The fixed half of a brushless outrunner needs a body that joins stator, bearings and aircraft arm. Heights are from the arm's top face, on the motor axis.

- Arm: 7 mm thick, with four M3 clearance holes on a 19 mm circle at 45 degrees to the arm. M3 x 12 screws come up from below and must not reach the windings.
- Bearings: two, 5 x 11 x 5 mm, at 3 to 8 mm and 18 to 23 mm. The rotor pulls the lower one upward with up to 40 N and rests on the upper one.
- Stator: bore 13.04 mm, standing from 8 to 23 mm. Its windings hang down to 6 mm.
- Motor leads leave along the arm, between two of the screws.
- Torque 0.62 N m at most. Outdoor use; light.
- 4,800 a year.

Everything here is concentric except the foot, so I turn the tube and bores and then mill the foot. With a bearing inside a 13 mm stator bore only 1 mm of wall is left, which calls for 7075-T6.

The bearing seats are 10.99 mm for a light press. Between them the bore narrows to 9.6 mm. That step stops both bearings: the lower pushes up against it, the upper rests on it. At 40 N its 22 mm² carry under 2 MPa, and no thrust depends on the press.

Outside, a 15 mm shoulder sets the stator at 8 mm. The foot is 5 mm thick, which clears the windings by 1 mm and puts the screw ends flush with its top. Four 6.4 mm lobes carry the M3 threads, and the gaps between them let the leads out. Torque loads each screw with only 0.62 / (4 x 0.0095) = 16 N.

The part in FreeCAD (millimetres):

```python
"""Motor base."""

import math
import FreeCAD as App
import Part
from FreeCAD import Vector

EDGE = 0.3
MOTOR_PCD, FOOT_T, FOOT_CORE, LOBE_D, LOBE_BLEND = 19, 5, 17, 6.4, 2.2  # the M3 x 12 screws end flush with the foot
BEARING_D = 11
BEARING_W = 5
BEARING_SEAT = BEARING_D - 0.01  # a light press, fit M6; each bearing is pressed in by its outer ring
TUBE_D, SHOULDER_D, STEP_D = 13, 15, 9.6  # bearing tube
STATOR_H = 15
Z_STATOR = 8
Z_TUBE = Z_STATOR + STATOR_H
Z_LOWER_BEARING, Z_UPPER_BEARING = 3, Z_TUBE - BEARING_W
HALF_ROOT = math.sqrt(0.5)


def outline(corners):
    """A flat face through corners (point, radius), each corner rounded."""
    arcs = []
    for i, (point, radius) in enumerate(corners):
        to_last = (corners[i - 1][0] - point).normalize()
        to_next = (corners[(i + 1) % len(corners)][0] - point).normalize()
        half_angle = to_last.getAngle(to_next) / 2
        setback = radius / math.tan(half_angle)
        middle = (to_last + to_next).normalize() * (radius / math.sin(half_angle) - radius)
        arcs.append((point + to_last * setback, point + middle, point + to_next * setback))
    edges = []
    for arc, following in zip(arcs, arcs[1:] + arcs[:1]):
        edges.append(Part.Arc(*arc).toShape())
        edges.append(Part.LineSegment(arc[2], following[0]).toShape())
    return Part.Face(Part.Wire(edges))


def four(x, y):
    return [(x, -y), (x, y), (-x, y), (-x, -y)]


def turned(profile):
    """A round piece: the half section (radius, z) revolved about z."""
    points = [Vector(r, 0, z) for r, z in profile]
    face = Part.Face(Part.makePolygon(points + points[:1]))
    return face.revolve(Vector(0, 0, 0), Vector(0, 0, 1), 360)


MOTOR_HOLES = four(MOTOR_PCD / 2 * HALF_ROOT, MOTOR_PCD / 2 * HALF_ROOT)


def foot_outline():
    half, core = LOBE_D / 2, FOOT_CORE / 2
    root, end = math.sqrt(core ** 2 - half ** 2), MOTOR_PCD / 2 + half
    lobe = [(root, -half, LOBE_BLEND), (end, -half, half - 0.05), (end, half, half - 0.05), (root, half, LOBE_BLEND), ((core + 0.6) * HALF_ROOT, (core + 0.6) * HALF_ROOT, 5)]
    corners = []
    for angle in (45, 135, 225, 315):
        turn = App.Rotation(Vector(0, 0, 1), angle)
        corners += [(turn.multVec(Vector(x, y, 0)), r) for x, y, r in lobe]
    return outline(corners)


def tube_profile():
    return [(SHOULDER_D / 2, FOOT_T), (SHOULDER_D / 2, Z_STATOR), (TUBE_D / 2, Z_STATOR), (TUBE_D / 2, Z_TUBE - EDGE), (TUBE_D / 2 - EDGE, Z_TUBE)]


def tube_bore():
    seat, step, z_step = BEARING_SEAT / 2, STEP_D / 2, Z_LOWER_BEARING + BEARING_W
    return [(seat + EDGE, Z_TUBE), (seat, Z_TUBE - EDGE), (seat, Z_UPPER_BEARING), (step, Z_UPPER_BEARING), (step, z_step), (seat, z_step), (seat, EDGE), (seat + EDGE, 0)]


def make_motor_base():
    base = foot_outline().extrude(Vector(0, 0, FOOT_T))
    base = base.fuse(turned([(0, FOOT_T), *tube_profile(), (0, Z_TUBE)])).removeSplitter()
    base = base.cut(turned([(0, Z_TUBE), *tube_bore(), (0, 0)]))
    for x, y in MOTOR_HOLES:
        base = base.cut(Part.makeCylinder(1.5, FOOT_T, Vector(x, y, 0)))
    return base.removeSplitter()


result = make_motor_base()
Part.show(result)
```
